When power fails in a robot wrist, a 5 mm pin rises beside the motor shaft and must catch a wheel on it; this part is that wheel. The pin's centre is 19.5 mm from the axis, and raised it stands 2.2 mm above the wheel's underside. The solenoid's 1.5 mm rod stays in the way at 21 mm radius and must never be touched. The shaft is 14.96 mm across. The wheel must be able to slip on it, between two linings of 17 to 26 mm diameter, which grip its faces and let go at 0.25 Nm. The shaft turns at up to 3,030 rpm and drives the joint through 101:1; once the pin is up, the joint may move 1° at most before the catch. With three per arm, the yearly number is 12,000.

Only the wheel itself stops dead against the pin, while the rotor slips on, so the wheel should be light. I make it a flat star, 1.5 mm thick, which the raised pin overlaps completely with 0.7 mm to spare.

Six arms catch within 60 / 101 = 0.6° of joint travel and leave wide gaps for the pin. They end at 19.5 mm radius: that covers half of the pin and passes the solenoid's rod with about 0.7 mm of air. Each arm tapers from 5 to 3 mm. At 0.25 Nm its root sees about 11 MPa, which leaves the rest for the blow.

The middle covers the linings fully, and the 15.2 mm bore turns freely on the shaft. A flat outline at 12,000 a year suits blanking. C45 is then hardened, because the arms strike a hard pin.

CAD program (build123d, mm):

```python
"""Small brake star."""

import math
from collections import namedtuple
from dataclasses import dataclass
from build123d import *

WEAR_LIP = 0.4
PLATE, PLATE_PILOT, BOARD, SHEET = 3, 1.5, 1.6, 1.5
BOARD_POST = 17
PLATE_POST = 8
SHORT_POST = 8
BRAKE_GAP = 0.8  # from the released pin and its bush up to the star; wear of the friction rings widens it
BUSH_LENGTH = 8
BUSH_FLOOR = 1
BUSH_TOP = BUSH_LENGTH + BUSH_FLOOR - PLATE - PLATE_PILOT
SOLENOID_OFFSET = 1.5
STAR_ARMS = 6
WASHER = 1
LINING = 0.5
WAVE = 1
RING = 1
READ_GAP = 1.4
CLIP_PEG = 2.6
ENCODER_HUB = 4
HUB_SHOULDER = 1
HUB_TRAVEL = 1  # the output's hub can be set that far either way along its tube
Bolts = namedtuple("Bolts", "count r d length")
Bearing = namedtuple("Bearing", "name bore_r split_r r width")
Key = namedtuple("Key", "width length depth")
Springs = namedtuple("Springs", "name count d bore thick free fitted")
Circlip = namedtuple("Circlip", "d groove thick back lug")
Encoder = namedtuple("Encoder", "bore_r r read_r pole")


@dataclass(eq=False)
class Module:
    """One size of joint. Its origin is where its two axes cross: the cap is toward +z, the output toward -z, the port toward +x."""

    name: str
    radius: float
    out: float  # to the housing's output end
    port: float  # to the port's shoulder
    seam: float  # between two housings
    blend: float  # of barrel and port, at the side
    rim: float
    top: float
    top_tilt: float
    top_edge: float
    post_r: float
    posts: dict  # angle: length of the standoff under the cap
    cap_screw: float
    cap_grip: float
    # From here on: the inside
    wall_r: float
    web: float
    boss_r: float
    ribs: tuple
    ledge: float  # the gear's seat
    gear_r: float
    gear_length: float
    gear_face: float
    race_r: float
    roller: float
    spline_r: float
    gear_bolts: Bolts
    flange_bolts: Bolts
    floor: float
    stator_r: float
    air_r: float
    stack: float
    winding: float
    bearing: Bearing
    seal: tuple  # height and width of a shaft seal
    shaft_bore_r: float
    key: Key  # DIN 6885
    flat: float  # from the axis; it drives both friction washers and the encoder's hub
    springs: Springs  # they press the brake's star up against the circlip; both heights are those of the whole stack
    circlip: Circlip  # DIN 471
    friction_r: float
    lining: tuple  # radii of a friction ring
    encoder: Encoder
    tube_r: float
    tube_bore_r: float
    tube_press: float  # on the radius
    tube_bearing: Bearing
    grommet: tuple  # radii of bore, groove and lips
    twist: float  # from the grommet's seat to the tube's far end: the straight length of wire that takes the joint's turns
    wear: tuple  # bore radius, and width in the seam
    brake_r: float
    brake_angle: float
    notch: float
    window: tuple  # width, from, to
    plugs: dict  # radius and angle on the board

    def __post_init__(self):
        self.gear_front = self.ledge - self.gear_length
        self.front_bearing = self.gear_face + 2 + WAVE
        self.cam = self.front_bearing + self.bearing.width + 1
        self.cam_end = self.ledge - 3
        self.stack_from = self.ledge + self.web + 1.5 + self.winding
        self.stack_to = self.stack_from + self.stack
        self.seat = self.stack_to + self.winding + 1.5 + PLATE_PILOT
        self.deck = self.seat + PLATE
        self.rear_bearing = self.deck + 0.5 - self.bearing.width
        self.bush_top = self.deck + BUSH_TOP
        self.bush_floor = self.bush_top - BUSH_LENGTH
        self.star = self.bush_top + BRAKE_GAP
        self.spring_seat = self.star - LINING - WASHER - self.springs.fitted
        self.circlip_at = self.star + SHEET + LINING + WASHER
        self.board = self.deck + BOARD_POST
        self.motor_ring = self.board - READ_GAP - RING
        self.motor_hub = self.motor_ring - ENCODER_HUB
        self.output_ring = self.board + BOARD + READ_GAP
        self.cable_plate = self.board + BOARD + PLATE_POST
        self.hub_back = self.output_ring + RING + ENCODER_HUB
        self.set_screw, self.top_bearing = self.hub_back - ENCODER_HUB / 2, self.hub_back + HUB_SHOULDER
        self.tube_from, self.tube_to = self.gear_face - 9, self.top_bearing + self.tube_bearing.width - HUB_TRAVEL
        self.roof = self.tube_from + self.twist
        self.solenoid = (self.brake_r + SOLENOID_OFFSET, self.brake_angle)
        self.journal_r = self.bearing.bore_r
        self.cam_r, self.land_r, self.rotor_r = self.journal_r + 0.5, self.journal_r + 1.5, self.journal_r + 2.5
        self.end_r = self.circlip.d / 2
        self.key_at = (self.cam - 1 + self.cam_end) / 2
        self.clip_eye, self.clip_peg = ((self.wall_r - 4.8, self.notch / 2 + y) for y in (-self.grommet[0] - 0.5, 2 + CLIP_PEG / 2))


SMALL = Module(
    "Small", radius=37.5, out=50, port=42.2, seam=7.5, blend=12, rim=24, top=54, top_tilt=0, top_edge=9,
    post_r=31, posts={60: SHORT_POST, 180: SHORT_POST, 300: SHORT_POST}, cap_screw=6, cap_grip=2,
    wall_r=34.4, web=2.5, boss_r=25.3, ribs=(112.5, 247.5),
    ledge=-22, gear_r=35, gear_length=19, gear_face=-45, race_r=25.8, roller=2, spline_r=17.9,
    gear_bolts=Bolts(8, 32, 3, 25), flange_bolts=Bolts(10, 21.5, 3, 10), floor=4,
    stator_r=25, air_r=15, stack=14, winding=4, bearing=Bearing("6802", 7.5, 9, 12, 5), seal=(3, 3),
    shaft_bore_r=5.75, key=Key(2, 8, 1.2), flat=6.7, springs=Springs("wave spring", 1, 19.4, 15.8, 0.2, 6.3, 2.3), circlip=Circlip(15, 14.3, 1, 2.2, 3.6), friction_r=14, lining=(8.5, 13),
    encoder=Encoder(8, 14.75, 11.2, 1.28), tube_r=5.25, tube_bore_r=4.25, tube_press=0.02, tube_bearing=Bearing("6701", 6, 7.1, 9, 4), grommet=(1, 4.5, 6), twist=96, wear=(33.9, WEAR_LIP),
    brake_r=19.5, brake_angle=145, notch=13, window=(28, -8, 26),
    plugs={"motor": (20.5, 0), "port power": (25.5, 31), "port data": (26, -32), "shaft power": (24, 264), "shaft data": (24, 236), "brake": (29, 100)},
)


def outline(points):
    """A sketch through corners (x, y); a third number rounds that corner."""
    with BuildSketch() as sketch:
        with BuildLine():
            Polyline([p[:2] for p in points], close=True)
        make_face()
        for radius in sorted({p[2] for p in points if len(p) == 3}):
            corners = sketch.vertices()
            fillet([min(corners, key=lambda v: math.dist((v.X, v.Y), p[:2])) for p in points if p[2:] == (radius,)], radius)
    return sketch.sketch


def star_outline(s):
    """Six light, tapered arms that pass the solenoid's rod and strike the brake pin just above its bush."""
    tip, half = s.brake_r, s.journal_r / 3
    arm = [(s.friction_r + 0.3, -half, 1), (tip, -0.6 * half, 0.6), (tip, 0.6 * half, 0.6), (s.friction_r + 0.3, half, 1)]
    return [(*tuple(Vector(x, y).rotate(Axis.Z, s.brake_angle + (k + 0.5) * 360 / STAR_ARMS))[:2], corner) for k in range(STAR_ARMS) for x, y, corner in arm]


s = SMALL

with BuildPart() as wheel:
    with BuildSketch():
        add(outline(star_outline(s)))
        Circle(s.end_r + 0.1, mode=Mode.SUBTRACT)
    extrude(amount=SHEET)

result = wheel.part
```
